- Insulates one coil side of a motor winding from the steel slot it lies in. The winding is at 220 V AC, the core is earthed.
- Slot: 45 mm long. It begins 31 mm from the motor's axis, 4.3 mm wide, and widens by 7.5° on each side. It ends in a round bottom of 3.26 mm radius, centred 39.5 mm from the axis. Its area is 63 mm².
- The slot's edges at both ends of the core are sharp from stamping.
- 218 wires of 0.38 mm are laid in through a 2 mm mouth on the axis side. A separate piece then closes the mouth from inside and reaches 3.5 mm into the slot.
- The coils turn sideways 3.5 mm beyond each end of the core.
- The finished stator is dipped in varnish and runs hot.
- 24 slots in each of 12,000 motors: 288,000 a year.

What is wanted is a thin, tough skin between wire and steel. Polyester film 0.25 mm thick does this. The peak voltage is 220 × 1.414 = 311 V, or 1.2 kV per millimetre of film, far below what polyester stands. The thickness is there mainly to resist the wires as they are pushed in.

It also leaves room: 56 of the slot's 63 mm² stay free, and the bare copper needs 218 × 0.113 = 25 mm².

The liner is a plain rectangle, cut with a steel-rule die and bent to a U that follows the slot's sides and bottom. It stays open towards the mouth so the wires can enter. Its legs run right to the start of the slot, where the closing piece laps them.

At 51 mm it stands out 3 mm at each end. That keeps the wires off the sharp edges and lengthens the path from copper to core, yet stops 0.5 mm short of where the coils turn.

The model, in build123d:

```python
"""Slot liner."""

from math import cos, radians, sin, tan
from build123d import *

CORE_L = 45
SLOTS = 24
TOOTH_W = 3.8
SLOT_START = 31
SLOT_CENTRE = 39.5
LINER_T = 0.25
CUFF = 3
SLOT_SIDE = radians(180 / SLOTS)
SLOT_R = SLOT_CENTRE * sin(SLOT_SIDE) - TOOTH_W / 2


def slot(inset, start):
    """A round-bottomed slot between parallel teeth."""
    r = SLOT_R - inset
    x, y = SLOT_CENTRE - r * sin(SLOT_SIDE), r * cos(SLOT_SIDE)
    top = y - (x - start) * tan(SLOT_SIDE)
    with BuildSketch() as section:
        with BuildLine():
            Polyline((x, y), (start, top), (start, -top), (x, -y))
            ThreePointArc((x, -y), (SLOT_CENTRE + r, 0), (x, y))
        make_face()
    return section.sketch


with BuildPart() as liner:
    with BuildSketch():
        add(slot(0, SLOT_START))
        add(slot(LINER_T, SLOT_START), mode=Mode.SUBTRACT)
    extrude(amount=CORE_L + 2 * CUFF)

result = liner.part
```
